A small worm runs upright in a bracket, driven from below by a 22 mm gear motor; what's missing is the piece between them that holds the motor and keeps the worm's lower bearing in. Measure from the worm's axis. The bearing is 16 mm across, flush with the bracket's underside, and only its outer ring, from 11 mm outward, may be touched. The motor has a 12 mm boss 2 mm high and four M2.5 threads, 4 mm deep, on a 17 mm circle. The bracket offers two M3 threads, 18.4 mm to one side and 6 mm either way; it ends 24.4 mm out on that side. Behind, a ring's face stands 12 mm off. The worm pushes down with 60 N in normal use, 200 N at rated torque and 400 N if the drive stalls on its stop. Dry inside a hull; 40 needed each year.

Two screws on one side and a push on the axis make this a small cantilever, so bending picks the material: duplex stainless 2205, 3.04 mm thick, cut by laser. At the screw line 15.2 mm of width is left. There 200 N × 18.4 mm gives 157 MPa, and a stall at 400 N gives 314 MPa. Common 304 yields at about 205, so it would bear the rated torque but bend in a stall. 2205 yields at 450 or more, 1.4 times the stall's stress. The plate therefore holds even if the controller fails and the drive runs onto its stop, with the motor's current limit at twice the rated torque.

The plate is 22 mm wide, which leaves 1 mm to the ring behind, and 35.4 mm long. Its 12.2 mm hole centres the motor's boss and clears the bearing's inner ring, while the edge holds the outer one.

The motor's screws lie partly under the bearing, so they are countersunk flush. The countersinks just break into the middle hole, but land remains between them. M2.5x6 screws then enter the motor by 3 mm.

CAD program (FreeCAD, mm):

```python
"""Motor plate. Carries the roll motor and shuts the worm's lower bearing in. Its top is z = 0."""

import math
import FreeCAD as App
import Part
from FreeCAD import Vector

SHEET_3 = 3.04  # duplex stainless 2205; 304 would bend in a stall
CLEAR = {2: 2.4, 2.5: 2.9, 3: 3.4, 4: 4.5, 5: 5.5, 6: 6.6, 8: 9}  # ISO 273 clearance holes
FRONT_SEAM_X = 805
TUBE_L = 496  # length of the hull's front tube
FRONT_JOINT_X = FRONT_SEAM_X - TUBE_L
SPIGOT_L = 30
ROLL_MOTOR = (22, 21.7, 32, 4, 3.5, 8, 12, 12, 17, 2.5, 4)
ROD_ANGLES = (45, 135, 225, 315)
SHRINK_GAP = 3  # the hull shortens by 0.6 over the chassis at depth
RETAINER_X = FRONT_JOINT_X + SPIGOT_L + SHRINK_GAP  # front face of the retaining ring
MODULE = 1
WHEEL_TEETH = 50
WHEEL_W = 8
WHEEL_L = 16
WORM_PITCH_D = 13
LEAD_ANGLE = math.degrees(math.asin(MODULE / WORM_PITCH_D))
WHEEL_PITCH_D = MODULE * WHEEL_TEETH / math.cos(math.radians(LEAD_ANGLE))
WORM_X, WORM_Y = RETAINER_X - WHEEL_L + WHEEL_W / 2, round((WHEEL_PITCH_D + WORM_PITCH_D) / 2, 1)
BRACKET_T = 23
BRACKET_Y = (21.5, 56)
MOTOR_PLATE_SCREWS = ((-6, 50), (6, 50))


def polar(radius, angles):
    return [(radius * math.cos(math.radians(a)), radius * math.sin(math.radians(a))) for a in angles]


def bore(d, depth, lead_in=0.0):
    hole = Part.makeCylinder(d / 2, depth, Vector(0, 0, -depth))
    if lead_in:
        hole = hole.fuse(Part.makeCone(d / 2, d / 2 + lead_in, lead_in, Vector(0, 0, -lead_in)))
    return hole


def countersunk(m, depth):
    """For ISO 10642 heads."""
    return bore(CLEAR[m], depth, (2.24 * m - CLEAR[m]) / 2)


def motor_holes(motor):
    return polar(motor[8] / 2, ROD_ANGLES)


BRACKET_BACK = RETAINER_X - WORM_X

half = BRACKET_T - BRACKET_BACK
plate = Part.makeBox(2 * half, half + BRACKET_Y[1] - WORM_Y, SHEET_3, Vector(-half, -half, -SHEET_3))
plate = plate.makeFillet(2, [e for e in plate.Edges if e.BoundBox.ZLength > SHEET_3 / 2])
plate = plate.cut(bore(ROLL_MOTOR[7] + 0.2, SHEET_3))
for x, y in motor_holes(ROLL_MOTOR):
    plate = plate.cut(countersunk(2.5, SHEET_3).translated(Vector(x, y, 0)))
for x, y in MOTOR_PLATE_SCREWS:
    plate = plate.cut(bore(CLEAR[3], SHEET_3).translated(Vector(x, y - WORM_Y, 0)))

result = plate.removeSplitter()
Part.show(result)
```
